An idler that links the two axles of a small crawling toy so that they turn together. Side positions are from the toy's mid-plane, left positive, in mm.

- Fixed steel shaft, 2.0 across, between boss faces at 4.9 and −2.25. The left boss may give by up to 0.2 when the toy is closed, and the gear must stay free.
- Two axle gears, one driving and one driven, 19 teeth, module 0.45, profile shift +0.7, with teeth from 2.0 to 4.6. Their axes are 16.65 from this one.
- A motor's side lies at 2.0, and this gear's rim passes over it without touching.
- 11 rpm. Tooth force 0.6 N, 1.2 N at stall. No lubricant.
- 100,000 a year.

The centre distance fixes the tooth count: 2 × 16.65 / 0.45 − 19 = 55. The profile shift is −0.7, to match the axle gears.

The danger is wobble. With 0.1 mm of play on the shaft, a plain disc 1.8 mm thick could swing by 0.7 mm at its 12.7 mm radius, more than the 0.65 mm left beside the motor when the gear slides that way. So the hub runs on to 6.7 mm, and the swing falls to 0.2 mm. The hub also fills the space between the bosses except for 0.45 mm, which leaves the gear free when the left one gives.

The teeth are 1.8 mm wide. Inside the rim the web thins to 1.2 mm, which saves acetal and cooling time at no cost in strength, since the force is about 1 N. The gate lies in a shallow well in the back face.

The model, in CadQuery:

```python
"""Big gear. Z = 0 is its back face, which lies 4.6 mm left of the toy's mid-plane; Z runs along the hub, to the toy's right."""

import math
import cadquery as cq


def polar(length, angle):
    return (length * math.cos(math.radians(angle)), length * math.sin(math.radians(angle)))


DRAFT = 1.0
LEAD_IN = 0.3
SLOPE = math.tan(math.radians(DRAFT))
GEAR_PLAY = 0.1
MODULE = 0.45
PRESSURE_ANGLE = 20
BACKLASH = 0.08
TIP_ROOM = 0.25
BIG_TEETH = 55
SHIFT, PINION_TIP, WHEEL_TIP = 0.7, 1.4, 0.7  # in modules
WHEEL_FORM = (MODULE, -SHIFT, WHEEL_TIP, PINION_TIP + TIP_ROOM)
WELL_D = 1.5
WELL_DEPTH = 0.3
WELL_AT = 4.0
GEAR_HUB_D = 4.4
BIG_T, BIG_WEB, BIG_RIM_D = 1.8, 1.2, 20.5
BIG_HUB_L = 6.7  # keeps the rim from wobbling
SHORT_D = 2.0


def boss(at, d, root, tip):
    """A round boss along Z, d across at its tip, drafted toward its root."""
    return (
        cq.Workplane("XZ")
        .polyline([(0, tip), (d / 2, tip), (d / 2 + abs(root - tip) * SLOPE, root), (0, root)])
        .close()
        .revolve(360, (0, 0, 0), (0, 1, 0))
        .translate((at[0], at[1], 0))
    )


def bore(d, mouth, floor):
    """The room of a straight hole along Z with a lead-in at its mouth."""
    return (
        cq.Workplane("XZ")
        .polyline([(0, mouth), (d / 2 + LEAD_IN / 2, mouth), (d / 2, mouth - LEAD_IN), (d / 2, floor), (0, floor)])
        .close()
        .revolve(360, (0, 0, 0), (0, 1, 0))
    )


def teeth(count, module, shift, addendum, dedendum):
    """An involute outline with a tooth on +X."""
    pitch, slope = module * count / 2, math.radians(PRESSURE_ANGLE)
    base, root, tip = pitch * math.cos(slope), pitch - module * dedendum, pitch + module * addendum
    thickness = module * (math.pi / 2 + 2 * shift * math.tan(slope)) - BACKLASH / 2

    def half_angle(radius):
        roll = math.acos(min(1, base / radius))
        return math.degrees(thickness / 2 / pitch + math.tan(slope) - slope - math.tan(roll) + roll)

    radii = [root + (tip - root) * (k / 4) ** 1.5 for k in range(5)]
    foot = half_angle(root)
    outline = cq.Workplane("XY").moveTo(*polar(root, -foot))
    for k in range(count):
        middle = 360 * k / count
        outline = (
            outline
            .spline([polar(r, middle - half_angle(r)) for r in radii[1:]], includeCurrent=True)
            .threePointArc(polar(tip, middle), polar(tip, middle + half_angle(tip)))
            .spline([polar(r, middle + half_angle(r)) for r in radii[-2::-1]], includeCurrent=True)
            .threePointArc(polar(root, middle + 180 / count), polar(root, middle + 360 / count - foot))
        )
    return outline.close()


def gate_well(reach):
    """A dimple in a gear's back, in which the gate's stub stands below the face."""
    return boss((reach, 0), WELL_D - 0.1, 0, WELL_DEPTH)


recess = (
    cq.Workplane("XY")
    .workplane(offset=BIG_T)
    .circle(BIG_RIM_D / 2)
    .circle(GEAR_HUB_D / 2)
    .extrude(BIG_WEB - BIG_T)
)

result = (
    teeth(BIG_TEETH, *WHEEL_FORM)
    .extrude(BIG_T)
    .cut(recess)
    .union(boss((0, 0), GEAR_HUB_D - 0.3, BIG_T, BIG_HUB_L))
    .cut(bore(SHORT_D + GEAR_PLAY, BIG_HUB_L, 0))
    .cut(gate_well(WELL_AT))
)
```
